- Four of these stand in a row at each break of a switch pole. They draw in the arc, split it and cool it when 250 A at 400 V is interrupted.
- Datum: the rotor's axis and the pole's middle plane.
- Moving blades: their tips sweep at 30 mm radius, straight through the row. The pair's outer faces lie 6.5 mm either side of the middle plane, and can shift by 0.5 mm.
- Two insulating cheeks carry the plates. Their inner faces are 14 mm either side of the middle plane, they are 1 mm thick, and the housing's wall lies directly behind them.
- Each cheek has a slot of 5.92 x 0.92 mm per plate, centred at 31.5 mm radius, at 3.5 mm pitch. The plates must hold in them without other parts.
- The cheeks reach from 24 to 39 mm radius.
- 38,400 a year.

An arc is pulled toward magnetic metal, so the plate is steel. DC01 strip blanks cleanly, and at 38,400 a year a tool pays. Zinc keeps rust off.

The plate is 15 x 28 mm and 1 mm thick, which leaves 2.5 mm of air between neighbours. A notch 17 mm wide lets the blades through with 2 mm on either side, and its end passes their tips at 1 mm. The legs beside it are 5.5 mm wide. They surround the arc on three sides, so its own field drives it toward the closed end. There a V, about 6 mm wide and 2.8 mm deep, leads it to the middle, away from the cheeks.

A tab of 6 x 1 mm on each side is pressed into the cheek's slot, 0.08 mm tight both ways. It ends flush with the cheek's back, because the housing's wall is directly behind.

CAD program (build123d, mm):

```python
"""Arc plate. The origin is the plate's middle, on the pole's middle plane and 31.5 mm out from the rotor's axis.
Local x points away from the rotor, y runs along its axis; the blades pass through the notch."""

from build123d import *

POLE_W = 35
POLE_WALL = 2.5
CHUTE_TAB = 6
CHUTE_NOTCH = 17
CHEEK = (15, 16)


def outline(points):
    """A polygon; a corner given as (x, y, radius) is rounded."""
    with BuildSketch(mode=Mode.PRIVATE) as sketch:
        with BuildLine():
            Polyline(*[p[:2] for p in points], close=True)
        make_face()
        for x, y, radius in (p for p in points if len(p) == 3):
            fillet(sketch.vertices().sort_by_distance((x, y, 0))[0], radius)
    return sketch.sketch


def pad(sketch, start, end, on=Plane.XY, taper=0, mode=Mode.ADD):
    """Extrudes a sketch on a plane, from one height over it to another; taper narrows it on the way."""
    way = on.z_dir if end > start else -on.z_dir
    faces = [on.offset(start) * face for face in sketch.faces()]
    extrude([f if f.normal_at().dot(way) > 0 else -f for f in faces], abs(end - start), taper=taper, mode=mode)


POLE_ROOM = POLE_W / 2 - POLE_WALL

x, w, tab, notch = CHEEK[0] / 2, POLE_ROOM - 1, CHUTE_TAB / 2, CHUTE_NOTCH / 2
with BuildPart() as plate:
    half = [(2.5, 0, 0.5), (-0.5, 3, 0.5), (-0.5, notch, 1), (-x, notch, 0.5), (-x, w, 0.5), (-tab, w), (-tab, w + 1, 0.3), (tab, w + 1, 0.3), (tab, w), (x, w, 0.5)]
    pad(outline(half + [(p[0], -p[1], *p[2:]) for p in half[:0:-1]]), -0.5, 0.5)

result = plate.part
```
